This is the floor of a six-inch quadcopter frame; we need 200 a year. Datum: midway between the front and rear rotor axes, nose to -y, all in mm.

On top lie four arms, 10 wide. Each is clamped from 64 to 95 from its rotor axis; the axes are at (±140, -82) and (±115, 82). M3 screws come down through the arms at (±75.6, -56.0), (±57.0, -48.5), (±51.5, 53.7) and (±33.2, 45.6), and through a 16 wide camera neck at (0, -67.5) and (0, -57.5). All ten find their thread here. The camera head hinges at y -112.5, 5 above this plate, and folds forward and under until it meets the nose's front edge, at y -104.5.

M3 screws go up into the neck at (0, -99.5), into 5 mm standoffs at (±15.25, -49.5) and (±15.25, -0.5), and into a circuit board at (±15.25, -40.25) and (±15.25, -9.75).

Each arm brings about 1 N m. Stay below 35 g. The shop cuts no carbon fibre.

The plate ties four arms and the neck together within 35 g. In 3 mm phenolic laminate it weighs about 30 g; aluminium would nearly double that. It is routed from sheet, underside up, then turned over for the edges.

The outline follows the loads: a 10 mm ear under each arm, a 48 mm waist and an 18 mm nose under the neck. Large radii, 18 to 40 mm, join the ears to the nose and the waist, so that the arms' bending meets no sharp corner.

The ten screws from above need thread, and 3 mm of laminate would strip. Their holes are 4.2 mm for press nuts, which leaves 2.9 mm of ear on each side. The other holes are 3.2 mm.

Each hole is chamfered only where its screw enters, so standoffs and nut flanges keep their full seat. Two windows, 22 mm wide, save mass and stay 2.7 mm clear of the board's holes.

CAD program (build123d, mm):

```python
"""Lower plate. Each hole is chamfered only where its screw goes in, so that standoffs and press nuts have their whole seat."""

from build123d import *

M3_CLEAR = 3.2
PRESS_NUT_HOLE = 4.2
EDGE_BREAK = 0.3
BOTTOM_T = 3
FRONT_ROTOR = (140, -82, -22)
REAR_ROTOR = (115, 82, 24)
ROTORS = [FRONT_ROTOR, REAR_ROTOR, *[(-x, y, 180 - sweep) for x, y, sweep in (FRONT_ROTOR, REAR_ROTOR)]]
ARM_W = 10
EAR_END = 64
CORNER_R = 0.6
ARM_BOLTS = (69.5, 89.5)
BODY_W, NOSE_W = 48, 18
NOSE_R, WAIST_FRONT_R, WAIST_REAR_R = 35, 40, 18
NOSE_TIP_R = 2
LOWER_NOSE_Y = -104.5
LOWER_TAIL_Y, LOWER_TAIL_R = 46, 30
BAY_Y = -25
STACK_PITCH = 30.5  # 30.5 x 30.5 controller stack
VENT_W, VENT_R, VENTS = 22, 4, ((BAY_Y, 36), (20, 28))  # y and length of the lower plate's windows
STANDOFF_PITCH = (30.5, 49)
HINGE_Y = -112.5
BASE_SCREW_Y = 13
BASE_BOLTS_Y = (45, 55)


def polar(radius, angle):
    return Vector(radius, 0).rotate(Axis.Z, angle)


def on_arm(rotor, back, across=0):
    """The point that lies so far back from a rotor axis along its arm, and so far to the arm's left."""
    x, y, sweep = rotor
    return Vector(x, y) + Vector(-back, across).rotate(Axis.Z, sweep)


def ear_root(rotor, across, x=None, y=None):
    """Where an ear's edge, drawn on inward, crosses that x or y."""
    start, way = on_arm(rotor, 0, across), polar(1, rotor[2])
    return start + way * ((x - start.X) / way.X if y is None else (y - start.Y) / way.Y)


def grid(pitch_x, pitch_y, y):
    return [Vector(sx * pitch_x / 2, y + sy * pitch_y / 2) for sy in (-1, 1) for sx in (-1, 1)]


FRAME_BOLTS = [*[on_arm(rotor, back) for rotor in ROTORS for back in ARM_BOLTS], *[Vector(0, HINGE_Y + y) for y in BASE_BOLTS_Y]]
STANDOFFS = grid(*STANDOFF_PITCH, BAY_Y)
STACK_HOLES = grid(STACK_PITCH, STACK_PITCH, BAY_Y)
BASE_SCREW = Vector(0, HINGE_Y + BASE_SCREW_Y)


def bottom_plate_sketch(tail):
    """Nose, waist and four ears. tail: the corners behind the rear ear, each with its radius."""
    half = ARM_W / 2
    corners = [
        (Vector(NOSE_W / 2, LOWER_NOSE_Y), NOSE_TIP_R),
        (ear_root(FRONT_ROTOR, -half, x=NOSE_W / 2), NOSE_R),
        (on_arm(FRONT_ROTOR, EAR_END, -half), CORNER_R),
        (on_arm(FRONT_ROTOR, EAR_END, half), CORNER_R),
        (ear_root(FRONT_ROTOR, half, x=BODY_W / 2), WAIST_FRONT_R),
        (ear_root(REAR_ROTOR, -half, x=BODY_W / 2), WAIST_REAR_R),
        (on_arm(REAR_ROTOR, EAR_END, -half), CORNER_R),
        (on_arm(REAR_ROTOR, EAR_END, half), CORNER_R),
        *tail,
    ]
    corners += [(Vector(-point.X, point.Y), radius) for point, radius in reversed(corners)]
    with BuildSketch(mode=Mode.PRIVATE) as plate:
        Polygon(*[point for point, _ in corners], align=None)
        for point, radius in corners:
            fillet(plate.vertices().sort_by_distance(point)[0], radius)
    return plate.sketch


with BuildPart() as plate:
    with BuildSketch():
        add(bottom_plate_sketch([(ear_root(REAR_ROTOR, ARM_W / 2, y=LOWER_TAIL_Y), LOWER_TAIL_R)]))
        for y, length in VENTS:
            with Locations((0, y)):
                RectangleRounded(VENT_W, length, VENT_R, mode=Mode.SUBTRACT)
    extrude(amount=BOTTOM_T)
    chamfer(plate.edges().filter_by(Plane.XY), EDGE_BREAK)
    with Locations(*[Plane(point, z_dir=(0, 0, -1)) for point in (*STANDOFFS, *STACK_HOLES, BASE_SCREW)]):
        CounterSinkHole(M3_CLEAR / 2, M3_CLEAR / 2 + EDGE_BREAK, counter_sink_angle=90)
    with Locations(Plane.XY.offset(BOTTOM_T)), Locations(*FRAME_BOLTS):
        CounterSinkHole(PRESS_NUT_HOLE / 2, PRESS_NUT_HOLE / 2 + EDGE_BREAK, counter_sink_angle=90)

result = plate.part
```
